An upright has to carry the air units of a portable pump above its tank. It stands on a steel foot 110 mm wide, to which it is welded. Datum: middle of its bottom edge on the rear face, y sideways, z up.

Behind it hangs a 0.95 kg filter and lubricator, whose 4 mm lug has two 6.6 mm holes at y = −46.5 and −12.5, z = 128. In front sits an air valve with two M5 threads at y = 9 and 45, z = 128; its body reaches from y = −1 to 55 and up to z = 183. The pendant's conduit ends in an M16 × 1.5 gland at y = −29.5, z = 55. The valve's air elbow, 21 mm thick, passes the plate's edge with its near side at y = 60.5.

The air hose enters the filter at y = −115, z = 158, and may be pulled backward there with 100 N. The filter must come off from behind without disturbing the valve. Annual need: 500.

This is a flat plate in bending and twist. The hose's 100 N at 158 mm gives 15.8 Nm at the foot. Mild steel plate 110 mm wide and 6 mm thick has a section modulus of 660 mm³, so the bending stress is 24 MPa, and the plate's middle moves by about 0.3 mm at the hose's height. As the hose pulls 115 mm to one side, it also twists the plate with 11.5 Nm. That brings the stress to about 50 MPa at the foot's corner on the hose's side, and the movement to about 0.5 mm at the hose. Mild steel yields at 235 MPa. The full width of the foot gives the longest weld and still leaves 5.5 mm to the passing elbow.

Thickness also serves the filter. Its two M6 holes are tapped straight into the plate, with six turns of thread, so its bolts come out from behind and no nut is needed on the valve's side. The valve has threads of its own, so the plate only needs two 6 mm clearance holes there. A 16.5 mm hole takes the conduit's gland.

The plate is 204 mm high, with its top corners rounded to 5 mm. It is laser cut, tapped in a jig, tumbled, and powder coated after it is welded to the foot.

CAD program (CadQuery, mm):

```python
"""Bracket, drawn lying on its rear face, from the same datum: x is sideways, y is up the plate, z is forward through its thickness."""

import cadquery as cq

M6 = 6
M16F = 16
PLATE_T = 5
TANK_H = 128
FOOT_H = 12
COVER_T = 6
GASKET_GAP = 0.8
DECK = FOOT_H + TANK_H + GASKET_GAP + COVER_T  # top of the cover
BRACKET_W = 110
BRACKET_H = 204
BRACKET_T = 6
BRACKET_Z = DECK + PLATE_T
AIR_VALVE_Y = 27
AIR_Z = BRACKET_Z + 158
CONDUIT_Y = -29.5
CONDUIT_Z = BRACKET_Z + 55
MOUNT_DROP = 30
FILTER_BOLTS, AIR_VALVE_SCREWS = (CONDUIT_Y - 17, CONDUIT_Y + 17), (-18, 18)
BRACKET_THREADS = [(y, AIR_Z - MOUNT_DROP - BRACKET_Z) for y in FILTER_BOLTS]


def bracket_blank():
    return (
        cq.Workplane("XY")
        .box(BRACKET_W, BRACKET_H, BRACKET_T, centered=(True, False, False))
        .edges("|Z and >Y")
        .fillet(5)
        .faces(">Z")
        .workplane(origin=(0, 0, 0))
        .pushPoints([(CONDUIT_Y, CONDUIT_Z - BRACKET_Z)])
        .hole(M16F + 0.5)
        .faces(">Z")
        .workplane(origin=(0, 0, 0))
        .pushPoints([(AIR_VALVE_Y + y, AIR_Z - MOUNT_DROP - BRACKET_Z) for y in AIR_VALVE_SCREWS])
        .hole(6)
    )


result = (
    bracket_blank()
    .faces(">Z")
    .workplane(origin=(0, 0, 0))
    .pushPoints(BRACKET_THREADS)
    .hole(M6)
)
```
